A floor robot's side brush hangs on this gear's shaft and sweeps at 150 rpm, 0.03 N m running and 0.12 jammed. z is up from the gear case's inner floor.

- Pinion: module 0.5, 10 teeth, 20 degrees, shifted +0.3, 15.75 mm away, from z = 0.05 to 4.25; reduction 5.3.
- Another gear passes over the axis at z = 4.25, so nothing can hold the shaft from above. Case wall at radius 14.15.
- Bearing: a plain hole in the case, 6.43 mm at z = 0, tapering to 6.15 at −13.3.
- Felt seal, 6 mm bore, from −13.3 to −14.3.
- Brush hub: seats at −14.3, with a 4.35 mm square socket down to −20.9. A 2.2 × 6.5 tapping screw enters from below, its head bearing at −22.3.

Hair and grit come from the floor side. Two per robot make 120,000 a year.

With no bearing possible above, the shaft must live in one long hole. I mould gear and shaft together in acetal, which runs dry in the case.

The case's hole tapers by its mould draft, so the shaft tapers the same way, from 6.2 to 5.9 mm. The clearance stays near 0.23 mm over the whole 13.3 mm, and the brush can't rock on one short band.

The gear has 53 teeth, shifted −0.3, on a 13.25 mm pitch radius. A jam puts 120 / 13.25 = 9 N on 3.3 mm of face, about 15 MPa. Its top is at 3.7 mm, 0.55 under the gear above. A raised collar of 8.4 mm runs on the case floor, so the web doesn't rub.

The shaft's shoulder at −14.3 seats the hub, and a 4.2 mm square drives it. The square stops 0.6 mm short of the socket's end, leaving room for the gate's stub. A 1.65 mm hole takes the screw, and a wider core from above keeps the walls even.

CAD program (build123d, mm):

```python
"""Brush output gear. z is up from the ground under the robot; the gear case's inner floor is at z = 31.3."""

from math import acos, cos, degrees, pi, radians, sin, tan
from build123d import *

DRAFT = 0.6
SMALL_COVE = 0.8
PLATE = 2.5  # thickness of the chassis floor, on which the gear case stands
FLOOR_Z = 27  # underside of the chassis floor
FLOOR_TOP = FLOOR_Z + PLATE
SMALL_PILOT = 1.7
SHIFT, BACKLASH = 0.3, 0.08
PINION = (0.5, 10)
BRUSH_STAGES = [(PINION, (0.5, 76)), ((0.5, 10), (0.5, 53))]
CASE_T = 1.8


def toward(point, distance, angle):
    return point[0] + distance * cos(radians(angle)), point[1] + distance * sin(radians(angle))


BRUSH_SQUARE = 4.2
BRUSH_TUBE_Z = 18
BRUSH_SHAFT_Z = 11


def disc(r, *places):
    with BuildSketch() as sketch:
        with Locations(*(places or [(0, 0)])):
            Circle(r)
    return sketch.sketch


def rect(x0, x1, y0, y1, r=0):
    with BuildSketch() as sketch:
        with Locations(((x0 + x1) / 2, (y0 + y1) / 2)):
            RectangleRounded(abs(x1 - x0), abs(y1 - y0), r) if r else Rectangle(abs(x1 - x0), abs(y1 - y0))
    return sketch.sketch


def box(w, h, at=(0, 0), angle=0, r=0):
    return Pos(*at) * Rot(0, 0, angle) * rect(-w / 2, w / 2, -h / 2, h / 2, r)


def prism(sketch, z0, z1, draft=DRAFT, true_at=None):
    """The sketch drawn from z0 to z1, narrowing that way by the draft; it has its size at z0 or at true_at."""
    neutral = Plane((0, 0, z0 if true_at is None else true_at), z_dir=(0, 0, 1 if z1 > z0 else -1))
    solids = []
    for face in (f for part in (sketch if isinstance(sketch, list) else [sketch]) for f in part.faces()):
        solid = Solid.extrude(Pos(0, 0, z0) * face, (0, 0, z1 - z0))
        solids.append(solid.draft([f for f in solid.faces() if abs(f.normal_at().Z) < 0.5], neutral, draft) if draft else solid)
    return solids


def pad(*feature, **more):
    add(prism(*feature, **more))


def pocket(*feature, **more):
    add(prism(*feature, **more), mode=Mode.SUBTRACT)


def bore(d, places, z0, z1):
    """Drafted holes that open toward z0 and are d across at z1."""
    pocket(disc(d / 2, *places), z0, z1, true_at=z1)


def level(edges, *heights):
    """The edges that lie flat at one of these heights."""
    return ShapeList(edge for edge in edges for z in heights if all(abs((edge @ t).Z - z) < 1e-3 for t in (0, 0.5, 1)))


def teeth(gear, shift):
    """Involute teeth of 20 degrees with round roots, the first along x."""
    module, count = gear
    pitch, pressure = module * count / 2, radians(20)
    base, tip, root = pitch * cos(pressure), pitch + module * (0.9 + shift), pitch - module * (1.2 - shift)

    def half(r):
        rolled = acos(base / max(r, base))
        return degrees((pi / 2 + 2 * shift * tan(pressure) - BACKLASH) / count + tan(pressure) - pressure - tan(rolled) + rolled)

    foot = root + 0.3 * module
    start = max(foot, base)
    flank = (start, (2 * start + tip) / 3, tip)
    edges = []
    for k in range(count):
        at = lambda r, way, tooth=k: toward((0, 0), r, 360 * tooth / count + way * half(r))
        for way in (-1, 1):
            edges.append(Edge.make_three_point_arc(*[at(r, way) for r in flank]))
            if foot < start:
                edges.append(Edge.make_line(at(foot, way), at(start, way)))
        edges += [Edge.make_line(at(tip, -1), at(tip, 1)), Edge.make_three_point_arc(at(foot, 1), at(root, 0, k + 0.5), at(foot, -1, k + 1))]
    outline = Face(Wire(edges))
    return outline if outline.normal_at().Z > 0 else -outline


def gear_wheel(gear, z0, z1, hub_r, web=1.8):
    """A wheel with a web on its z1 side, cored between hub and rim."""
    pad(teeth(gear, -SHIFT), z0, z1, 0)
    floor = z1 - web * (1 if z1 > z0 else -1)
    pocket(disc(gear[0] * (gear[1] / 2 - 1.5) - 1.5) - disc(hub_r), z0, floor, 1)
    fillet(level(edges(), floor), min(SMALL_COVE, abs(floor - z0) / 2))


z = FLOOR_TOP + CASE_T
with BuildPart() as gear:
    gear_wheel(BRUSH_STAGES[1][1], z + 3.7, z + 0.4, 3.2)
    pad(disc(4.2), z + 0.4, z, 0)
    pad(disc(3.1), z, BRUSH_TUBE_Z - 1)
    pad(box(BRUSH_SQUARE, BRUSH_SQUARE, r=0.5), BRUSH_TUBE_Z - 1, BRUSH_SHAFT_Z)
    bore(SMALL_PILOT - 0.05, [(0, 0)], BRUSH_SHAFT_Z, BRUSH_TUBE_Z)
    bore(SMALL_PILOT + 1, [(0, 0)], z + 3.7, BRUSH_TUBE_Z)

result = gear.part
```
